- Holds one motor and the rotor shaft's bearings in a drone's arm pod. Four per drone, 400,000 a year.
- Datum: rotor axis; z up from the pod's underside; the body lies toward -x.
- Motor: 7 across, 20 long, axis at x -11.85, lower face at z 6.6. Its pinion, 3.5 across, points down. It must come out upward for service, and it runs hot.
- Two bushes, 4.04 across and 1.6 high, on the rotor axis: lower one from z 5.6, upper one to z 24.1.
- A gear 21.3 across turns at z 2.9 to 4.7. Its mesh must not spread.
- Three posts for 1.4 mm screws, tops at z 5.7: (-14.5, ±8.2) and (12.6, 0).
- The pod's cover has a 5.8 mm hole round the rotor axis at z 24. Its two legs land over the first two posts.
- Loads: 0.6 N lift, 0.7 N at the teeth.

Gear mesh is the hard requirement, so the motor's socket and the lower bush's seat share one 0.9 mm plate just above the gear. The mould then fixes the 11.85 mm centre distance, and no joint lies between the two.

Glass-filled nylon stays stiff next to a hot motor. The socket is open at the top. Three ribs, on a circle 6.94 mm across, grip the 7 mm can over about 6 mm. Six would grip too hard for the motor to be pulled out again: the socket's 0.8 mm wall would have to stretch by about 0.7%, which at 6000 MPa presses on the can with around 1000 N, and at a friction of 0.2 the motor then takes some 200 N to move. Between three ribs the wall bends instead of stretching: it presses with about 120 N, and the plate at its foot adds perhaps 150 N, so the motor moves at about 50 N. With the cover off, only the outer screw still holds the carrier, 24 mm from the motor, so the socket must be held down while the motor is pulled. Six ribs opened to 6.99 mm would not do, since a socket 50 degrees warmer outgrows the steel can by about the 0.01 mm that is left, and the motor could then turn in it. The core that forms the ribs should be ground to suit measured cans, since each 0.01 mm of squeeze adds some 9 N, and the pull must be tried on the first mouldings with the largest and smallest cans. A 4.4 mm hole in the socket's floor passes the pinion.

A tube carries the upper bush, with 16.9 mm between the bushes' middles to steady the shaft. It is 5.6 mm across at the top, to enter the cover. Both bushes press into 4 mm seats. Upright webs tie the tube to the socket and run out toward the three screws, which stiffens the thin plate for little mass.

The model, in CadQuery:

```python
"""Motor carrier."""

import math
import cadquery as cq

DRAFT = math.tan(math.radians(0.6))
NECK_TOP = 24
CARRIER_SEAT, CARRIER_T, CARRIER_WALL = 5.7, 0.9, 0.8
CARRIER_SCREWS, OUTER_SCREW = [(-14.5, 8.2), (-14.5, -8.2)], (12.6, 0)  # two from below, which hold the pod's cover too, and one from above
SOCKET_BORE, SOCKET_TOP, MOTOR_PRESS, WEB_TOP = 7.3, 13, 0.06, 15
MODULE = 0.3
PINION_TEETH = 9
GEAR_TEETH = 70
MOTOR_X = -MODULE * (PINION_TEETH + GEAR_TEETH) / 2
MOTOR_D = 7
MOTOR_Z = CARRIER_SEAT + CARRIER_T
BUSH_D = 4
BUSH_H = 1.6
BUSH_ZS = (CARRIER_SEAT - 0.1, NECK_TOP + 0.1 - BUSH_H)
BOARD_HOLE = 1.6


def peg(at, root, tip, d, draft=DRAFT):
    """A drafted boss or core pin along z; d holds at its tip."""
    return cq.Solid.makeCone(d / 2 + draft * (tip - root), d / 2, tip - root, cq.Vector(*at, root))


def bore(at, mouth, floor, d, lead):
    """A hole with its lead-in."""
    neck = mouth + math.copysign(lead, floor - mouth)
    return (
        cq.Workplane("XZ", origin=(*at, 0))
        .polyline([(0, mouth), (d / 2 + lead, mouth), (d / 2, neck), (d / 2, floor), (0, floor)])
        .close()
        .revolve(360, (0, 0), (0, 1))
    )


def web(start, end, root, tips, thick):
    """A drafted rib on z = root, from start to end in plan; its free edge runs from one height of tips to the other."""
    run = cq.Vector(*end) - cq.Vector(*start)
    length, height = run.Length, tips[0] - root
    spread = 2 * DRAFT * height
    wall = (
        cq.Workplane("XY", origin=(length / 2, 0, root))
        .rect(length + spread, thick + spread)
        .workplane(offset=height)
        .rect(length, thick)
        .loft(ruled=True)
    )
    slope = math.degrees(math.atan2(tips[0] - tips[1], length))
    above = (
        cq.Workplane("XY")
        .box(100, 10, 50, centered=(True, True, False))
        .rotate((0, 0, 0), (0, 1, 0), slope)
        .translate((0, 0, tips[0] - 0.1))
    )
    return (
        wall.cut(above)
        .rotate((0, 0, 0), (0, 0, 1), math.degrees(math.atan2(run.y, run.x)))
        .translate((*start, 0))
    )


def make_carrier():
    """The motor's front end and the lower bush sit in one plate just over the gears, so the mesh cannot spread.."""
    motor, tube, socket = (MOTOR_X, 0), BUSH_D + 2 * CARRIER_WALL, SOCKET_BORE + 2 * CARRIER_WALL
    seat = cq.Workplane("XY", origin=(0, 0, CARRIER_SEAT))
    carrier = (
        seat.polyline([(MOTOR_X, -socket / 2), (0, -tube / 2), (0, tube / 2), (MOTOR_X, socket / 2)])
        .close()
        .extrude(CARRIER_T)
        .union(seat.circle(tube / 2 + 0.35).extrude(CARRIER_T))
        .union(seat.center(*motor).circle(socket / 2 + 0.2).extrude(CARRIER_T))
    )
    for start, end, wide in (*((motor, at, 4) for at in CARRIER_SCREWS), ((0, 0), OUTER_SCREW, 3)):
        dx, dy = end[0] - start[0], end[1] - start[1]
        arm = (
            seat.center(start[0] + dx / 2, start[1] + dy / 2)
            .slot2D(math.hypot(dx, dy) + wide, wide, math.degrees(math.atan2(dy, dx)))
            .extrude(CARRIER_T)
        )
        carrier = carrier.union(arm)
    carrier = carrier.cut(seat.center(-5, 0).circle(1.7).extrude(CARRIER_T))
    carrier = carrier.union(peg((0, 0), MOTOR_Z, NECK_TOP, tube)).union(peg(motor, MOTOR_Z, SOCKET_TOP, socket))

    # Two webs tie the tube to the socket, and one runs out to each screw
    for side in (1, -1):
        carrier = carrier.union(
            web((-1, side * 2), (MOTOR_X + 2.2, side * 3.4), MOTOR_Z, (WEB_TOP, SOCKET_TOP - 2), CARRIER_WALL - 0.1)
        )
    carrier = carrier.union(web((2.2, 0), (OUTER_SCREW[0] - 1.8, 0), MOTOR_Z, (SOCKET_TOP, MOTOR_Z + 1), CARRIER_WALL))
    for at in CARRIER_SCREWS:
        way = (cq.Vector(*at) - cq.Vector(*motor)).normalized()
        start = (motor[0] + way.x * 4, motor[1] + way.y * 4)
        end = (at[0] - way.x * 1.7, at[1] - way.y * 1.7)
        carrier = carrier.union(web(start, end, MOTOR_Z, (SOCKET_TOP - 1, MOTOR_Z + 2), CARRIER_WALL))

    # Three ribs grip the can, which stands on the socket's floor. The wall bends between them, so that the motor can be pulled out
    carrier = carrier.cut(bore(motor, SOCKET_TOP, MOTOR_Z, SOCKET_BORE, 0.25))
    ribs = (
        cq.Workplane("XY", origin=(*motor, MOTOR_Z))
        .polarArray(SOCKET_BORE / 2, 0, 360, 3)
        .rect(0.8, 1.6)
        .extrude(SOCKET_TOP - MOTOR_Z - 0.3)
    )
    carrier = (
        carrier.union(ribs)
        .cut(bore(motor, SOCKET_TOP - 0.3, MOTOR_Z, MOTOR_D - MOTOR_PRESS, 0.2))
        .cut(cq.Workplane("XY").center(*motor).circle(4.4 / 2).extrude(MOTOR_Z))
        .cut(cq.Workplane("XY").pushPoints([*CARRIER_SCREWS, OUTER_SCREW]).circle(BOARD_HOLE / 2).extrude(MOTOR_Z))
    )
    return (
        carrier.cut(bore((0, 0), CARRIER_SEAT, BUSH_ZS[0] + BUSH_H, BUSH_D, 0.2))
        .cut(bore((0, 0), NECK_TOP, BUSH_ZS[1], BUSH_D, 0.2))
        .cut(peg((0, 0), CARRIER_SEAT, BUSH_ZS[1], BUSH_D - 0.6))
    )


result = make_carrier()
```
